This jacket leads fan air along a motor's finned housing, and the motor is lifted by it. Datum: its front edge, on the shaft axis.

- Housing: 196 x 198 across, ending at 75, where the rear shield begins. In the middle of its top a gap between fins, 14.5 wide, goes down to 92.5 above the axis; behind it the rear shield stands 99 high. Two rails lie 99 below the axis at ±50, with M6 threads at 15 and 53.
- Foot spacers, 19 across: at 114, ±50, going down.
- Terminal box neck, 96 wide: from 76 to 130, going up. It is fitted first, so the jacket slides on from the front.
- Fan cowl: joins at 148, M5 at ±104 across, ±70.5 up. With its fan it hangs there.
- Lifting lugs: one each side at 40, 56 up, two M8 screws 60 apart, 450 N upward each.
- Air baffle, 1.2 thick: in the front mouth, M3 at ±103, ±70.

Fan and shaft shake it at 43 and 37 Hz. 10,000 a year.

Walls, T-slots and ribs share one cross-section, so it is extruded in 6063, 148 long. Folded sheet would need welded-on anchors for the lugs; here T-slots in the side walls take bars with M8 threads.

It is 224 square with corners on a 132 mm radius. Most walls are 3 mm. Floor and lower corners are 7, because the lugs' load goes through them to the rails. 450 N on a lever of about 63 mm is 28 N m, or about 23 MPa averaged lengthwise, perhaps double locally. The thick floor also stiffens the hanging fan.

Ribs on the floor reach the rails beside the screws, so tightening does not bend it. The roof has a 98 mm slot, open to the rear, that passes the neck. A roof rib ends where the rear shield begins and stops the jacket in place. Holes of 21 mm let the foot spacers through untouched. The baffle lies in a 2 mm recess.

The model, in CadQuery:

```python
"""Shroud. Its front edge lies on z = 0, its rear toward -z, and y points up. Constants ending in _X count from the motor's flange face, rearward negative."""

import math
import cadquery as cq

EDGE_BREAK = 0.5
PITCH = {2.5: 0.45, 3: 0.5, 4: 0.7, 5: 0.8, 6: 1, 8: 1.25, 10: 1.5}  # ISO 261 coarse
TAP_DRILL = {2.5: 2.05, 3: 2.5, 4: 3.3, 5: 4.2, 6: 5, 8: 6.8, 10: 8.5}
CLEAR = {3: 3.4, 4: 4.5, 5: 5.5, 6: 6.6, 8: 9, 10: 11}  # ISO 273 medium
DRILL_POINT = 140
FLANGE_T = 18
HOUSING_L = 192
HOUSING_H = 198
PAD_H = HOUSING_H / 2
SHROUD_X, SHROUD_L, SHROUD, SHROUD_R, SHROUD_WALL = -135, 148, 224, 132, 3
SHROUD_FLOOR = 7  # floor and lower corners, which carry the fan and the lifting load
T_SLOT_AT, T_SLOT_MOUTH = 56, 9
T_SLOT_W, T_SLOT_DEPTH = 16.5, 9
RIB_T, RIB_SPREAD, RIB_TOP = 3, 5, 95  # ribs on the rails, and one under the roof that stops on the rear shield
SHROUD_SCREWS_X = (-150, -188)
BAFFLE_RECESS = 2
BAFFLE_ROUND = 10
BAFFLE_SCREW, BAFFLE_THREAD = (103, 70), 8
COWL_SCREW = (104, 70.5)
COWL_THREAD = 13
NECK_W = 96
NECK_R = 8
NECK_PLAY = 1
FEET_X = (-39, -249)
FOOT_SCREW_Y = 50
SPACER_HOLE = 21
REAR_X = -FLANGE_T - HOUSING_L
COWL_X = SHROUD_X - SHROUD_L
ROOF_SLOT_L, ROOF_SLOT_W = REAR_X - COWL_X, NECK_W + 2 * NECK_PLAY


def tan(degrees):
    return math.tan(math.radians(degrees))


def corners(x, y):
    return [(x, y), (-x, y), (-x, -y), (x, -y)]


def tapped(d, depth):
    """A blind thread down from z = 0, drilled two pitches deeper."""
    r, floor = TAP_DRILL[d] / 2, depth + 2 * PITCH[d]
    return (
        cq.Workplane("XZ")
        .polyline([(0, 0), (d / 2, 0), (d / 2, -depth), (r, -depth), (r, -floor), (0, -floor - r / tan(DRILL_POINT / 2))])
        .close()
        .revolve(360, (0, 0), (0, 1))
    )


def tapped_holes(plane, points, d, depth):
    hole = tapped(d, depth).val()
    return cq.Workplane(plane).pushPoints(points).eachpoint(lambda at: hole.moved(at), useLocalCoordinates=True)


def bars(points, width, height, r=0):
    """Bars over the shroud's whole length, with rounded corners."""
    bar = cq.Workplane("XY").pushPoints(points).rect(width, height).extrude(-SHROUD_L)
    return bar.edges("|Z").fillet(r) if r else bar


def disc(r, length):
    return cq.Workplane("XY").circle(r).extrude(-length)


def outline(inset, length):
    """The shroud's square with round corners, drawn in by inset."""
    side = SHROUD - 2 * inset
    return cq.Workplane("XY").rect(side, side).extrude(-length).intersect(disc(SHROUD_R - inset, length))


w, inner = SHROUD_WALL, SHROUD / 2 - SHROUD_WALL
room_h = SHROUD - w - SHROUD_FLOOR
room = (
    disc(SHROUD_R - w, SHROUD_L)
    # the wall is thick from the lower lands down
    .cut(bars([(0, -COWL_SCREW[1] - SHROUD_R / 2)], 2 * SHROUD_R, SHROUD_R))
    .union(disc(SHROUD_R - SHROUD_FLOOR, SHROUD_L))
    .intersect(bars([(0, inner - room_h / 2)], 2 * inner, room_h))
    .cut(bars(corners(inner, T_SLOT_AT), 2 * (T_SLOT_DEPTH + w), T_SLOT_W + 2 * w, w))
    .cut(bars(corners(COWL_SCREW[0] + 2.5, COWL_SCREW[1] + 4.5), 16, 22))  # lands for the cowl's screws
    .cut(
        bars(
            [(side * FOOT_SCREW_Y + k * RIB_SPREAD, -inner) for side in (-1, 1) for k in (-1, 1)],
            RIB_T,
            2 * (inner - PAD_H),
            0.5,
        )
    )
    .cut(bars([(0, inner)], RIB_T, 2 * (inner - RIB_TOP), 1))
)

shroud = (
    outline(0, SHROUD_L)
    .cut(room)
    .cut(bars(corners(inner - T_SLOT_DEPTH / 2, T_SLOT_AT), T_SLOT_DEPTH, T_SLOT_W))
    .cut(bars(corners(inner, T_SLOT_AT), 3 * w, T_SLOT_MOUTH))
)

baffle = outline(SHROUD_WALL, BAFFLE_RECESS).edges("|Z").fillet(BAFFLE_ROUND)
shroud = shroud.cut(baffle).edges(">Z").chamfer(EDGE_BREAK)
front = cq.Plane((0, 0, -BAFFLE_RECESS), (1, 0, 0), (0, 0, 1))
shroud = shroud.cut(tapped_holes(front, corners(*BAFFLE_SCREW), 3, BAFFLE_THREAD))

# the neck's slot is open to the rear
roof_slot = (
    cq.Workplane("XZ", origin=(0, SHROUD / 2, -SHROUD_L))
    .rect(ROOF_SLOT_W, 2 * ROOF_SLOT_L)
    .extrude(SHROUD / 2 - RIB_TOP)
    .edges("|Y")
    .fillet(NECK_R + NECK_PLAY)
)
shroud = shroud.cut(roof_slot)

# screws and the rear foot's spacers pass the floor
for d, stations in ((CLEAR[6], SHROUD_SCREWS_X), (SPACER_HOLE, FEET_X[1:])):
    shroud = shroud.cut(
        cq.Workplane("XZ", origin=(0, -PAD_H, 0))
        .pushPoints([(side * FOOT_SCREW_Y, x - SHROUD_X) for x in stations for side in (-1, 1)])
        .circle(d / 2)
        .extrude(SHROUD / 2 - PAD_H)
    )

rear = cq.Plane((0, 0, -SHROUD_L), (1, 0, 0), (0, 0, -1))
shroud = shroud.cut(tapped_holes(rear, corners(*COWL_SCREW), 5, COWL_THREAD))

result = shroud
```
